- Carries a drone's lift motor on the end of a tubular boom.
- Datum: the motor's vertical axis and the boom's centreline; y along the boom.
- Motor: 47 mm across, standing with its base at z = 1. It has four M3 threads on a 25 mm circle. A 355 mm propeller turns above it.
- Boom: aluminium tube, 20 mm outside, 1.2 mm wall. Its end may come as close as 28 mm to the motor's axis. It has a 3.1 mm hole through each side, level with its centreline and 8.5 mm from its end.
- A motor plug of 15 x 5.4 mm, its corners rounded to 2.5 mm, must pass between the motor and the inside of the boom.
- Load: 70 N of thrust upward and 1.7 N m of torque, with vibration. The thrust axis must not turn round the boom, and must come back true after a change of motor.
- Crews change motors outdoors with a hex key.
- 240 a year.

The thrust axis must be true to the boom, so seat and bore belong in one solid piece. I mill it from 6061-T6 bar in four set-ups: from the boom's end, from above, from below and from one side.

The motor stands on a plate 4 mm thick. Where the plate meets the clamp, 70 N on 25 mm bends a section 29 mm wide to about 23 MPa, a small part of the yield, which suits a part that vibrates.

The clamp is 25 mm across with a 20.1 mm bore that takes 21 mm of boom. A slit below, with two M3 screws through its ears, closes it. A cross slit frees the jaws from the end wall; otherwise the wall would hold them open.

Friction alone could let the motor creep round the tube. So one M3 screw in a boss on each side enters a hole in the boom, which also sets the axis again after a change. The 3 mm end wall closes the boom but for a window of 16 x 6 mm, through which the motor's plug just passes. It must go through while the mount is off the boom: with the boom in, the plug's upper corners would catch the tube's inner edge by about 0.2 mm.

The part in OpenSCAD (millimetres):

```openscad
// Motor mount. The motor stands on the z axis; the boom comes from +y.

$fn = 96;
eps = 0.01;

LEAD_IN = 0.3;
BOOM_D = 20;
BOOM_SEAT = BOOM_D + 0.1;
CLAMP_D = 25;
CLAMP_START = 25;
CLAMP_L = 24;
END_WALL = 3;  // the wall closes the boom and carries the motor's plate
LEAD_WINDOW = [16, 6];  // the motor's plug passes its window
BOSS_W = 29;
BOSS_H = 7;
BOSS_SCREW = 36.5;
MOUNT_FILLET = 3.5;
BOSS_FILLET = 3.1;
EAR_W = 11;
EAR_DEPTH = 19.5;
SLIT = 2;
EAR_SCREW_Z = -15.8;
EAR_SCREWS = [34.5, 44.5];
// the motor's plate, from the boom's axis
SEAT_LOW = -3;
SEAT_TOP = 1;
SEAT_HOLE = 12;
LIFT_MOTOR_D = 47;
LIFT_MOTOR_CIRCLE = 25;

WINDOW_Z = SEAT_TOP + 0.2 + LEAD_WINDOW[1] / 2;
jaws = CLAMP_START + END_WALL;
clamp_end = CLAMP_START + CLAMP_L;

module on_circle(d, count = 4, start = 45) {
    for (k = [0 : count - 1])
        rotate(start + 360 * k / count) translate([d / 2, 0]) children();
}

module along_y(y, z = 0) {
    translate([0, y, z]) rotate([-90, 0, 0]) children();
}

module rod_x(d, x0, x1, y, z) {
    translate([x0, y, z]) rotate([0, 90, 0]) cylinder(d = d, h = x1 - x0);
}

// A blind hole with a lead-in at its mouth.
module bore(d, depth) {
    r = d / 2;
    rotate_extrude()
        polygon([
            [0, 0], [r, 0], [r, depth - LEAD_IN], [r + LEAD_IN, depth],
            [r + LEAD_IN, depth + eps], [0, depth + eps]
        ]);
}

module block(x0, x1, y0, y1, z0, z1) {
    translate([x0, y0, z0]) cube([x1 - x0, y1 - y0, z1 - z0]);
}

module fillet_inner(r) {
    offset(r = -r) offset(delta = r) children();
}

// A circle with a bar toward +y, blended into it.
module keyhole(d, width, reach, radius = MOUNT_FILLET) {
    fillet_inner(radius) {
        circle(d = d);
        translate([-width / 2, 0]) square([width, reach]);
    }
}

module clamp_profile() {
    fillet_inner(BOSS_FILLET) {
        keyhole(CLAMP_D, EAR_W, EAR_DEPTH);
        square([BOSS_W, BOSS_H], center = true);
    }
}

module slot(length, width) {
    hull()
        for (side = [-1, 1])
            translate([side * (length - width) / 2, 0]) circle(d = width);
}

module motor_plate() {
    translate([0, 0, SEAT_LOW])
        linear_extrude(SEAT_TOP - SEAT_LOW)
            difference() {
                keyhole(LIFT_MOTOR_D, BOSS_W, CLAMP_START + eps);
                circle(d = SEAT_HOLE);
                on_circle(LIFT_MOTOR_CIRCLE) circle(1.7);
            }
}

difference() {
    union() {
        along_y(CLAMP_START) linear_extrude(CLAMP_L) clamp_profile();
        motor_plate();
    }
    along_y(jaws) bore(BOOM_SEAT, CLAMP_L - END_WALL);
    along_y(CLAMP_START - eps, WINDOW_Z)
        linear_extrude(END_WALL + 2 * eps) slot(LEAD_WINDOW[0], LEAD_WINDOW[1]);

    // a cross slit frees the jaws from the wall
    block(-CLAMP_D, CLAMP_D, jaws, jaws + SLIT, -EAR_DEPTH - eps, SEAT_LOW);
    block(-SLIT / 2, SLIT / 2, jaws, clamp_end + eps, -EAR_DEPTH - eps, SEAT_LOW - 3);

    rod_x(3, -BOSS_W, BOSS_W, BOSS_SCREW, 0);
    for (y = EAR_SCREWS) {
        rod_x(3.4, 0, EAR_W, y, EAR_SCREW_Z);
        rod_x(3, -EAR_W, eps, y, EAR_SCREW_Z);
    }
}
```
